This part keeps the windings of a small three-phase motor off the steel of the stator core. There are 24 slots in a motor, which makes 720,000 pieces a year.

All radii are from the core's axis. A slot runs straight through the 64 mm long core. It is 4.6 mm wide at radius 34.5, widens outward at 15° in all to 6.8 mm, and ends in a round bottom of 3.4 mm radius that reaches radius 46.5. On the bore side the tooth tips leave a mouth 2.4 mm wide. Through it, 140 enamelled wires of 0.475 mm are drawn in. A U-shaped paper wedge enters with them to close that side, its legs against the liner's inner faces out to radius 39.4.

The wires carry up to 220 V against the core and bend away at both ends. Varnish follows. We aim at class F insulation, 155 °C.

Wire and core need a thin, unbroken layer between them, because whatever the liner takes is lost to copper. I use a class F laminate of polyester film between aramid papers, 0.25 mm thick in all, which leaves 4.1 of the 4.6 mm at the slot's narrow end. Plain polyester film is usually rated near 130 °C, some 25 °C short of class F, and a cool heat run would not change its class.

A blank of about 27.7 x 69 mm is cut and formed hot over a mandrel of the slot's shape. The section is a U, open toward the mouth, where the wires enter, and its legs run to the backs of the tooth tips at radius 34.5. The wedge's legs therefore lap them over about 2.8 mm of straight wall.

At 69 mm long, the liner stands 2.5 mm out of the core at each end, so the wires bend clear of the steel edge. Varnish holds it in place.

A heat run must still show that the slots stay under 155 °C.

The model, in FreeCAD:

```python
"""Slot liner."""

import math
import FreeCAD as App
import Part
from FreeCAD import Vector

BORE_R = 33.5
STACK = 64
SLOTS = 24
TOOTH = 4.4
SLOT_TOP = 46.5
TOOTH_TIP = 1
LINER_T = 0.25  # class F laminate: polyester film between aramid papers
LINER_CUFF = 2.5
SLOT_HALF, SLOT_FROM = math.radians(180 / SLOTS), BORE_R + TOOTH_TIP
SLOT_CENTRE = (SLOT_TOP + TOOTH / 2) / (1 + math.sin(SLOT_HALF))
SLOT_R = SLOT_TOP - SLOT_CENTRE


def slot(inset=0):
    """A round-bottomed slot along +x between parallel-sided teeth: square at the tooth tips."""
    r = SLOT_R - inset
    far = (SLOT_CENTRE - r * math.sin(SLOT_HALF), r * math.cos(SLOT_HALF))
    half = far[1] - (far[0] - SLOT_FROM) * math.tan(SLOT_HALF)
    z = -LINER_CUFF
    far_left = Vector(far[0], far[1], z)
    near_left = Vector(SLOT_FROM, half, z)
    near_right = Vector(SLOT_FROM, -half, z)
    far_right = Vector(far[0], -far[1], z)
    outline = Part.Wire([
        Part.LineSegment(far_left, near_left).toShape(),
        Part.LineSegment(near_left, near_right).toShape(),
        Part.LineSegment(near_right, far_right).toShape(),
        Part.Arc(far_right, Vector(SLOT_CENTRE + r, 0, z), far_left).toShape(),
    ])
    return Part.Face(outline)


length = Vector(0, 0, STACK + 2 * LINER_CUFF)
liner = slot().extrude(length).cut(slot(LINER_T).extrude(length))

result = liner
Part.show(result)
```
